This part is the air intake of a carrier drone and the landing place of its four scouts. Datum: craft axis, floor z = 0. Dock axes are 99 mm out on x and y; u points outward from each.

- A scout stands on a flat ring, 54.6 to 63.8 mm across, at z = 80. Catch it 8 mm off centre. Its wash must escape.
- Fixing points: M3 threads at u = 34, 15.5 either side, top z = 81.3, in lugs 8 mm wide that reach in from the duct's wall at radius 144.
- Charger board, 26 x 18 mm, underside z = 82; screws at (-10, -4.6) and (10, 4.6).
- A 3 mm thick claw slides 3.5 mm along u, between z = 77 and 92.6. The bolt that moves it comes in through the duct at z = 89.5, 6 mm wide and 3 mm thick, with its tip at u = 42.2; both can run 1 mm further in.
- The shell's lip is at radius 151.6; a ledge lies under the edge at z = 95.5.
- Rotor guards reach z = 77.6, within 57 mm of points 84 out on the diagonals; three arms of each go on to 79 mm, one inward and two at 60 degrees from outward.

A hand pulls a scout off with up to 6 N. We build 50 a year.

Four docks must keep their places to the fixing points and claws, so I make docks and grille as one piece. Printing it in PA12 powder needs no tool and allows the claws' channels and 1 mm fins.

Each dock is a bowl with a 45 degree funnel from 84 mm across down to a groove. The groove runs from 53.8 to 64.6 mm, which leaves the scout's ring 0.4 mm of play. The funnel catches it 10 mm off centre. Fins inside slope at the same angle, and the wash leaves between them. The claw's channel has fins for walls. The bowls end 1 mm above the guards; the channels hang lower, between them.

Screw heads sit inside the bowls, on 1.5 mm of material. Between the docks, honeycomb cells 46.5 mm across leave ribs 6 mm wide and 3 mm deep. Three central cells are closed by a 1.4 mm skin. The face is dished by 8 mm.

CAD program (build123d, mm):

```python
"""Top grille."""

import math
from build123d import *

LEDGE_Z = 95.5
PILOT_17 = 1.3
GRILLE_R, GRILLE_RING, GRILLE_Z, DISH, GRILLE_T = 150.6, 2.2, 99, 8, 3
CELL_PITCH, CELL_RIB = 52.5, 6
SOLID_CELLS, CROSSBAR_T = [(0, -1), (0, 0), (0, 1)], 1.4  # the crossbar
OUTLET_R = 156.2
DOCKS = (0, 90, 180, 270)
DOCK_R, BOWL_R, BOWL_BORE_R, BOWL_Z, BOWL_FOOT_R, COLLAR_Z = 99, 44, 42, 78.6, 33, 92
BOWL_FLOOR_Z = 80
SOLE_R = (27.3, 31.9)
SOLE_PLAY = 0.4
GROOVE_R, FUNNEL = (SOLE_R[0] - SOLE_PLAY, SOLE_R[1] + SOLE_PLAY), 1  # funnel and fins slope at 45 degrees, and catch a scout that lands 10 off centre
GROOVE_Z = COLLAR_Z - FUNNEL * (BOWL_BORE_R - GROOVE_R[1])
FINS, FIN_T, FIN_R, FIN_Z = 12, 1, 16.5, 85.5
LUG_X, LUG_Y, LUG_Z, LUG_SCREW_Z, LUG_HOLE = 34, 15.5, (76.3, 81.3), 82.8, 3.8
DOCK_BOARD_Z = 82
DOCK_HOLES = [(-10, -4.6), (10, 4.6)]
BOLT_Z = 89.5
BOLT_T = 3
BOLT_SPARE = 1
BOLT_TIP_X = 141.2
BOLT_NOSE_W = 6
CLAW_T = 3
CLAW_Z = (77, 92.6)
CLAW_WAY = 0.3
ON_BASE = (Align.CENTER, Align.CENTER, Align.MIN)
CUT = Mode.SUBTRACT


def level(z):
    return Plane.XY.offset(z)


def station(x):
    return Plane.YZ.offset(x)


def span(xs, ys, radius=0, mode=Mode.ADD):
    """A rectangle between two pairs of limits, in the open sketch."""
    with Locations((sum(xs) / 2, sum(ys) / 2)):
        size = abs(xs[1] - xs[0]), abs(ys[1] - ys[0])
        RectangleRounded(*size, radius, mode=mode) if radius else Rectangle(*size, mode=mode)


def both(half):
    return -half, half


def cells(solid=False):
    """Centres of the honeycomb's cells: those that are open in the top grille, or the solid ones."""
    grid = [(i, j) for i in range(-4, 5) for j in range(-5, 6) if ((i, j) in SOLID_CELLS) == solid]
    centres = [(CELL_PITCH * i * math.sqrt(3) / 2, CELL_PITCH * (j + i / 2)) for i, j in grid]
    return [c for c in centres if math.hypot(*c) < OUTLET_R + CELL_PITCH / 2]


def dish(drop, beyond):
    """Half section between the top grille's dished face, lowered by drop, and the height beyond."""
    with BuildSketch(Plane.XZ) as section:
        with BuildLine():
            face = TangentArc((0, GRILLE_Z - DISH - drop), (GRILLE_R, GRILLE_Z - drop), tangent=(1, 0))
            Polyline(face @ 1, (GRILLE_R + 5, GRILLE_Z - drop), (GRILLE_R + 5, beyond), (0, beyond), face @ 0)
        make_face()
    return section.sketch


def dock_bowl():
    """One dock, before the grille's face trims its collar. The funnel outside and the fins inside lead a scout's sole into the groove between them."""
    (inner, outer), way, keel = GROOVE_R, CLAW_T / 2 + CLAW_WAY, CLAW_Z[0] - 1.2
    lugs, crown = [(LUG_X, y) for y in both(LUG_Y)], inner - (FIN_Z - GROOVE_Z) / FUNNEL
    fin = [(FIN_R, BOWL_Z), (inner, BOWL_Z), (inner, GROOVE_Z), (crown, FIN_Z), (FIN_R, FIN_Z)]
    with BuildPart() as bowl:
        with BuildSketch(Plane.XZ):
            with BuildLine():
                Polyline((BOWL_FOOT_R, BOWL_Z), (inner - 1.2, BOWL_Z), (inner - 1.2, GRILLE_Z + 1), (BOWL_R, GRILLE_Z + 1), (BOWL_R, COLLAR_Z - 0.5))
                RadiusArc((BOWL_R, COLLAR_Z - 0.5), (BOWL_FOOT_R, BOWL_Z), 90)
            make_face()
        revolve(axis=Axis.Z)
        with Locations(*[(x, y, BOWL_FLOOR_Z - 0.5) for x, y in lugs]):
            Cylinder(5.4, 10, align=ON_BASE)
        with BuildSketch(Plane.XZ):
            with BuildLine():
                Polyline((BOWL_BORE_R, COLLAR_Z), (BOWL_BORE_R, 110), (0, 110), (0, BOWL_FLOOR_Z), (outer, BOWL_FLOOR_Z), (outer, GROOVE_Z))
                RadiusArc((BOWL_BORE_R, COLLAR_Z), (outer, GROOVE_Z), 300)
            make_face()
        revolve(axis=Axis.Z, mode=CUT)
        # fins, with the main rotors' air and the scout's wash passing between them
        with BuildSketch(*[Plane(Rot(0, 0, 360 / FINS * k) * Plane.XZ.location) for k in range(FINS) if k % (FINS // 2)]):
            Polygon(*fin, align=None)
        extrude(amount=FIN_T / 2, both=True)
        # the claw's channel, whose walls are fins too, and posts for the charger
        with BuildSketch(Plane.XZ):
            Polygon(*fin, align=None)
            mirror(about=Plane.YZ)
            span(both(inner), (BOWL_Z, DOCK_BOARD_Z - 0.5))
            Polygon((-inner - 2, keel), (outer + 2, keel), (outer + 5, BOWL_FLOOR_Z - 0.5), (-inner - 5, BOWL_FLOOR_Z - 0.5), align=None)
        extrude(amount=way + FIN_T, both=True)
        with Locations(*[(x, y, keel + 0.5) for x, y in DOCK_HOLES]):
            Cylinder(2.6, DOCK_BOARD_Z - keel - 0.5, align=ON_BASE)
            Cylinder(PILOT_17 / 2, DOCK_BOARD_Z - keel, align=ON_BASE, mode=CUT)
        with BuildSketch(station(-inner - 1.5 - BOLT_SPARE)):
            span(both(way), (CLAW_Z[0] - 0.2, CLAW_Z[1] + 0.3))
        extrude(amount=2 * BOWL_R, mode=CUT)
        with BuildSketch(level(BOLT_Z + BOLT_T / 2 + 0.4)):
            span((BOLT_TIP_X - DOCK_R - BOLT_SPARE - 0.2, BOWL_R + 1), both(BOLT_NOSE_W / 2 + 0.5))
        extrude(amount=BOWL_Z - BOLT_Z, mode=CUT)
        # seats for the duct's lugs and their screws
        with BuildSketch(level(LUG_Z[1])):
            with Locations(*lugs):
                Circle(4.25)
                span((0, 14), both(4.25))
        extrude(amount=-6, mode=CUT)
        with Locations(*[(x, y, LUG_SCREW_Z) for x, y in lugs]):
            Cylinder(3.2, 20, align=ON_BASE, mode=CUT)
            Cylinder(LUG_HOLE / 2, 10, mode=CUT)
    return bowl.part


bowl, below, skin, above = dock_bowl(), dish(GRILLE_T, 60), dish(CROSSBAR_T, 60), dish(0, 120)
with BuildPart() as hollows:  # the crossbar is a skin on the ribs
    with BuildSketch(level(BOWL_Z)):
        with Locations(*cells(solid=True)):
            RegularPolygon((CELL_PITCH - CELL_RIB) / 2, 6, major_radius=False)
    extrude(amount=GRILLE_Z - BOWL_Z)
    revolve(skin, axis=Axis.Z, mode=Mode.INTERSECT)
with BuildPart() as grille:
    with BuildSketch(level(BOWL_Z)):
        Circle(GRILLE_R - GRILLE_RING / 2)
        with Locations(*cells()):
            RegularPolygon((CELL_PITCH - CELL_RIB) / 2, 6, major_radius=False, mode=CUT)
    extrude(amount=GRILLE_Z + 1 - BOWL_Z)
    revolve(below, axis=Axis.Z, mode=CUT)
    add(hollows.part, mode=CUT)
    with BuildSketch(level(LEDGE_Z + 0.1)):
        Circle(GRILLE_R)
        Circle(GRILLE_R - GRILLE_RING, mode=CUT)
    extrude(amount=5)
    with BuildSketch(Plane.XZ):
        Polygon((0, BOWL_Z), (BOWL_FOOT_R - 1, BOWL_Z), (BOWL_R - 1, COLLAR_Z - 0.4), (BOWL_R - 1, 110), (0, 110), align=None)
    room = revolve(axis=Axis.Z, mode=Mode.PRIVATE)
    with PolarLocations(DOCK_R, len(DOCKS)):
        add(room, mode=CUT)
        add(bowl)
    revolve(above, axis=Axis.Z, mode=CUT)

result = grille.part
```
